The upright work spindle of a gear grinding machine stands in a flood of grinding oil, with abrasive grit in it. A lip seal protects its bearings. Design a guard that turns with the spindle and keeps the flood off that seal. Heights are from the top face of the work head.

- The spindle's nose is 100 mm across and ends at 75 mm. Its end face must stay free for the arbor's nut.
- A fixed bearing cap, 150 mm across and 17 mm high, surrounds the nose and holds the seal.
- The grinding wheel is 350 mm across and its axis is level. In mesh with a gear of module 3 and 44 teeth, that axis passes 237.5 mm from the spindle's, 185 mm above the head at mid-stroke. Grinding this gear lifts the head by 45 mm; its full travel is 90 mm up.
- Speed is up to 560 rpm, in either direction. The head also tilts by 45° to both sides.
- The guard must not work loose as the spindle warms up.
- We build 40 machines a year, with one guard each.

Oil that falls on the nose should be led outward and dropped beyond the cap. The guard is therefore a cone with a skirt that hangs over the cap like a lid.

The skirt is 170 mm across outside. It overlaps the cap by 15 mm in height, with gaps of 1.5 mm at its side and 2 mm under its edge. Oil would have to climb that narrow gap to reach the seal, and the turning skirt throws it outward.

The skirt's upper edge is 13 mm above the head. With the upright head 45 mm up, it lies 127 mm below the wheel's axis, where the wheel stays 237.5 − √(175² − 127²) = 117 mm from the spindle's axis: 32 mm clear. At the full 90 mm it lies only 82 mm below, the wheel comes to 83 mm, and it would cut 2 mm into the skirt. A slimmer skirt is no cure: only 6 mm lie between the cap's upper edge and the wheel there, too little for a gap, a sound wall and clearance. The control's programmer is therefore asked to limit the upward stroke in mesh with this gear to 75 mm while the head is upright, in jogging too. That leaves 7 mm at the skirt, and 30 mm more stroke than grinding needs.

A tilted head needs a lower limit, as the tilt brings the skirt nearer to the height of the wheel's axis. At 75 mm and 30° its edge lies only 97 · cos 30° = 84 mm below that axis, and the wheel would cut 1 mm into it. With the head tilted, the stroke must therefore end at the 45 mm that grinding needs. Up to 35° that leaves 6 mm, wherever the wheel, 104 mm wide, is shifted along its axis. Beyond 35° the control must also keep this shift within 25 mm of the middle. All these limits must be in the control before a machine runs with the cone.

The bore is 99.92 mm, so the cone grips the 100 mm nose with 0.08 mm of interference over a length of 27 mm. Pressed on cold, it would take about 30 kN, all of it through the spindle's bearings. It is heated to 160 °C instead, which opens the bore by 0.16 mm, and set down on 2 mm shims on the head, as the nose has no shoulder for it. No screw or key disturbs the balance. C45 expands with the steel spindle and keeps that grip, where aluminium would lose part of it in the warmth.

The cone ends 18 mm below the nose's face. It is turned from bar and blackened.

The part in build123d (millimetres):

```python
"""Splash cone. Z is the spindle's axis, upward; the top face of the work head lies at z = -185."""

from collections import namedtuple
from build123d import *

WORK_HEAD_Z = (-360, -185)
NOSE_D = 100
WORK_CAP = namedtuple("Cap", "d high circle gap")(150, 17, 134, 0.3)


def outline(corners):
    """A face from its corners; a third number rounds that corner."""
    with BuildSketch(mode=Mode.PRIVATE) as shape:
        area = sum(a[0] * b[1] - a[1] * b[0] for a, b in zip(corners, [*corners[1:], corners[0]]))
        Polygon(*[tuple(c[:2]) for c in corners[::1 if area > 0 else -1]], align=None)
        for c in corners:
            if len(c) > 2 and c[2]:
                fillet(shape.vertices().sort_by_distance((c[0], c[1], 0))[0], c[2])
    return shape.sketch


def turned(profile, mode=Mode.ADD):
    """A section of (radius, z) turned about z."""
    revolve(Plane.XZ * outline(profile), Axis.Z, mode=mode)


HEAD_TOP = WORK_HEAD_Z[1]

foot, bore, room = HEAD_TOP + 2, NOSE_D / 2 - 0.04, WORK_CAP.d / 2 + 1.5
with BuildPart() as cone:
    turned([(85, foot), (85, foot + 11, 4), (54, foot + 55), (bore, foot + 55), (bore, foot + 28), (room, foot + WORK_CAP.high), (room, foot)])

result = cone.part
```
